Roll control on a small aircraft needs a moving flap in the left wing's trailing edge.

Datum: the inner end of the wing's opening, on the hinge line in the upper skin.

- The opening is 201 mm long. Its front face is upright, 0.4 mm ahead of the hinge line.
- The wing's underside is flat. Its upper skin falls straight from 10.4 mm above that at the hinge to 1 mm at the trailing edge, 46 mm behind.
- A fabric hinge strip, 190 x 12 mm, lies on top, half on each part.
- A control horn with a 15 mm square base sits on the underside, centred 23.2 mm outboard and 16 mm aft. Its two 2.2 mm tapping screws are 9 mm apart along the span and enter 5 mm.
- Travel: 20° each way. Hinge moment: 0.05 N m.
- Outdoors, 0 to 35 °C. Three a year.

The hinge lies in the upper skin, so when the flap goes down its lower front edge swings toward the wing. I slope the front face back by 25°, 5° more than the travel. The flap is 199 mm long, which leaves 1 mm at each end.

Mass behind a hinge invites flutter, so the flap is a hollow wedge with 0.8 mm walls. The last 8 mm before the trailing edge stay solid, where two skins would nearly meet anyway. The closed section also resists twisting, which matters because the horn drives it near one end.

Thin skin can't hold the horn's screws. A 15 mm length under the horn is therefore solid, with 1.7 mm pilot holes 6 mm deep. The section is 7.1 mm high there, so they don't break through the top. The block divides the cavity, but each half is open at its own end and lets the powder out. The flap is sintered in PA12, standing on end.

The part in CadQuery (millimetres):

```python
"""Aileron left."""

from functools import cache
from math import radians, tan
import cadquery as cq

TAPPING_PILOT = 1.7
CHORD = 194
WING_T = 21
EDGE_T = 1
SKIN = 0.8
FOIL_UPPER = [(0, 0.29), (0, 0.64), (0.12, 1.3), (0.46, 1.07), (0.66, 0.69)]  # Bezier points from the nose; straight behind
AILERON_FROM = 305
AILERON_TO = 504
AILERON_HINGE = 148
AILERON_RELIEF = 25
HINGE_GAP = 0.8
CRANK_TOP = 15
AILERON_SERVO_X = 313
HORN_BASE = 15
HORN_MID = 16
HORN_T = 1.6
HORN_SCREWS = [(-4.5, HORN_MID), (4.5, HORN_MID)]
AILERON_HORN_X = AILERON_SERVO_X + CRANK_TOP - HORN_T / 2


def upper_skin(y, chord=CHORD, thick=WING_T):
    """The section's thickness over its straight rear part."""
    s, t = FOIL_UPPER[-1]
    return EDGE_T + (t * thick - EDGE_T) * (chord - y) / (chord - s * chord)


@cache
def make_aileron_left():  # origin under the hinge line at the inner end
    front, back, length = HINGE_GAP / 2, CHORD - AILERON_HINGE, AILERON_TO - AILERON_FROM
    high, horn = upper_skin(AILERON_HINGE + front), AILERON_HORN_X - AILERON_FROM
    section = [(front, high), (front, high - 1), (front + (high - 1) * tan(radians(AILERON_RELIEF)), 0), (back, 0), (back, EDGE_T)]
    aileron = cq.Workplane("YZ").polyline(section).close().extrude(length)
    cavity = (
        cq.Workplane("YZ")
        .polyline(section)
        .close()
        .offset2D(-SKIN, "intersection")
        .extrude(length)
        .intersect(cq.Workplane("XY").box(length, back - 8, 4 * WING_T, centered=(False, False, True)))
    )
    # solid under the horn
    block = cq.Workplane("YZ", origin=(horn, 0, 0)).polyline(section).close().extrude(HORN_BASE / 2, both=True)
    screws = (
        cq.Workplane("XY")
        .pushPoints([(horn + x, y) for x, y in HORN_SCREWS])
        .circle(TAPPING_PILOT / 2)
        .extrude(6)
    )
    return aileron.cut(cavity).union(block).cut(screws)


result = make_aileron_left()
```
